Two round headlights sit in the plastic face of an inspection robot. Design the ring that holds each one from the front: 60 a year.

Take the outer surface of the face as zero.
- The face is 3 mm thick, with a 72.6 mm hole in a dish 90 mm across.
- The lamp comes from behind. Its 80 mm flange bears on the back of the face.
- The lamp has an M72 x 1 internal thread from 3 to 12 mm behind zero, round a core of 66 mm.
- That core ends in a lens 4.5 mm in front of zero; light leaves through its middle 62 mm.

The lamp weighs about 180 g and sees the knocks of a 2 m/s buffer stop. The air is wet and salty, and stray reflections disturb the cameras.

One ring does both jobs: it screws into the lamp and clamps the face between its head and the lamp's flange. It is turned from 6061 tube, which wastes little, and anodised black against salt and glare.

The M72 x 1 spigot is 10 mm long, with a 2 mm relief under the head so that the head seats flat. Its bore of 66.4 mm clears the core and leaves 2 mm of wall at the relief. The head is 77 mm across and bears 2.2 mm on the plastic all round, except at the notch, where 0.7 mm is left. It stands 7 mm proud with a 1.5 mm chamfer. At its mouth the bore narrows to 65 mm, a lip just in front of the lens's edge that leaves the light free. One notch, 8 mm wide and 1.5 deep, takes a hook spanner within the dish.

The model, in FreeCAD:

```python
"""Bezel. Screws into the lamp through the robot's face, and clamps it there."""

import FreeCAD as App
import Part
from FreeCAD import Vector

BEZEL_D = 77
LENS_D = 65
BEZEL_H = 7
BEZEL_NOTCH_W = 8
BEZEL_NOTCH_DEEP = 1.5
LAMP_THREAD = 72
BEZEL_THREAD_L = 10
LAMP_CORE_D = 66
LAMP_FRONT = 4.5


def turned(corners):
    """A piece that is turned about z, from (diameter, z) corners."""
    points = [Vector(d / 2, 0, z) for d, z in corners]
    half = Part.Face(Part.makePolygon(points + points[:1]))
    return half.revolve(Vector(0, 0, 0), Vector(0, 0, 1), 360)


spigot = [(LAMP_THREAD - 1.4, -BEZEL_THREAD_L), (LAMP_THREAD, 0.7 - BEZEL_THREAD_L), (LAMP_THREAD, -2), (LAMP_THREAD - 1.6, -2), (LAMP_THREAD - 1.6, 0)]
outside = [*spigot, (BEZEL_D, 0), (BEZEL_D, BEZEL_H - 1.5), (BEZEL_D - 3, BEZEL_H)]
bore = [(LENS_D, BEZEL_H), (LENS_D, LAMP_FRONT + 0.5), (LAMP_CORE_D + 0.4, LAMP_FRONT + 0.5), (LAMP_CORE_D + 0.4, -BEZEL_THREAD_L)]
bezel = turned(outside + bore)

notch = Part.makeBox(BEZEL_NOTCH_W, BEZEL_D / 2 + BEZEL_NOTCH_DEEP, BEZEL_H, Vector(-BEZEL_NOTCH_W / 2, -BEZEL_D, 0))
bezel = bezel.cut(notch)

result = bezel
Part.show(result)
```
